Design the foot that joins a welded drive column to two floor beams. The column's outline is 420 mm along the machine by 360 mm across, with a 30 mm front plate and 10 mm sides, whose middles are 340 mm apart; the beams run across beneath it, each 200 mm wide, with centres 90 mm behind and 120 mm before the column's middle. The foot passes on about 8 kN of weight and a rocking moment of up to 6.2 kN m about the machine's long axis, in a dry shop, and 20 are needed a year.

Column and beams don't match in outline: the column's rear edge overhangs the first beam by 20 mm, and there is a 10 mm gap between the beams. A single flat plate bridges both and gives each side its own weld.

I cut it by laser from 20 mm S235, 450 × 390 mm. That leaves a ledge of at least 15 mm round the column for the fillet weld. The moment puts 6,200 / 0.34 = 18 kN into each side wall. Since the beams run on beneath the walls, the plate hardly bends.

The corners are rounded to 10 mm. There are no holes: the plate is welded above and below.

CAD program (FreeCAD, mm):

```python
"""Head sole."""

import FreeCAD as App
import Part
from FreeCAD import Vector

SOLE, COLUMN_WIDE = 20, 360
HEAD_BACK = 420
HEAD_FACE = 840


def plate(w, h, thick, corner=3):
    box = Part.makeBox(w, h, thick, Vector(-w / 2, -h / 2, 0))
    uprights = [
        e for e in box.Edges
        if e.BoundBox.ZLength > thick / 2
    ]
    return box.makeFillet(corner, uprights)


w = HEAD_FACE - HEAD_BACK + 30
h = COLUMN_WIDE + 30
thick = SOLE
corner = 10

result = plate(w, h, thick, corner)
Part.show(result)
```
